Where a 200 A copper rod leaves its alumina insulator, something has to close the gap between them against high vacuum. That is this cap. Yearly need: 40, two per machine.

The datum is the insulator's outer end. The insulator is 17 mm outside and 13 mm inside, with a metallised skin and end. The rod is 12 mm thick up to the datum and 10 mm beyond it. Its shoulder there must find a seat, which fixes the rod lengthwise. A terminal block sits on the rod from 5 mm on, and must not touch the cap.

The joints are made in a vacuum furnace with the stack standing on this end. The cap must then hold insulator and rod on one axis, together with a ceramic shield that guides the rod 68 mm further in, because a leaning rod would come close to earthed metal further in. Air presses it onto the insulator with about 23 N.

The cap grips a ceramic, so its expansion has to follow alumina through the furnace; Kovar does, while copper or steel would shrink hard onto the ceramic as it cools. It is a small round part and is turned from bar.

A cup 17.1 mm across and 5 mm deep fits over the insulator, with 0.1 mm of play for the braze. Its wall is only 0.8 mm thick, so that it yields before the ceramic cracks. The 1.5 mm end wall gives the rod's 12 mm shoulder a seat round the 10.1 mm bore.

A neck 13 mm across carries the bore on to 4 mm from the insulator's end. That guides the rod at this end and gives a brazed band of π x 10 x 4 = 126 mm², and still leaves 1 mm before the terminal block. By itself so short a bore, with 0.1 mm of play, would let the rod lean by 0.1 / 4, or 1.5 mm at 60 mm further in, so the shield must be in place when the stack is brazed. Cup and bore are cut in one chucking, because any error between them would make the long rod lean or stand off centre.

The part in build123d (millimetres):

```python
"""Feedthrough cap."""

from build123d import *

ROD_NECK_D = 10
BRAZE_GAP = 0.1
CUP_D = 18.7
CUP_LAP = 5
CAP_T, CAP_NECK_D, CAP_NECK_L = 1.5, 13, 4
CERAMIC_D = 17


def section(*corners):
    """Half section of a round piece, from its corners as (diameter, z)."""
    with BuildSketch(Plane.XZ) as half:
        with BuildLine():
            Polyline(*[(d / 2, z) for d, z in corners], close=True)
        make_face()
    return half.sketch


cup, bore = CERAMIC_D + BRAZE_GAP, ROD_NECK_D + BRAZE_GAP
with BuildPart() as cap:
    revolve(section((bore, 0), (cup, 0), (cup, -CUP_LAP), (CUP_D, -CUP_LAP), (CUP_D, CAP_T - 1), (CUP_D - 2, CAP_T), (CAP_NECK_D, CAP_T), (CAP_NECK_D, CAP_NECK_L), (bore, CAP_NECK_L)), Axis.Z)

result = cap.part
```
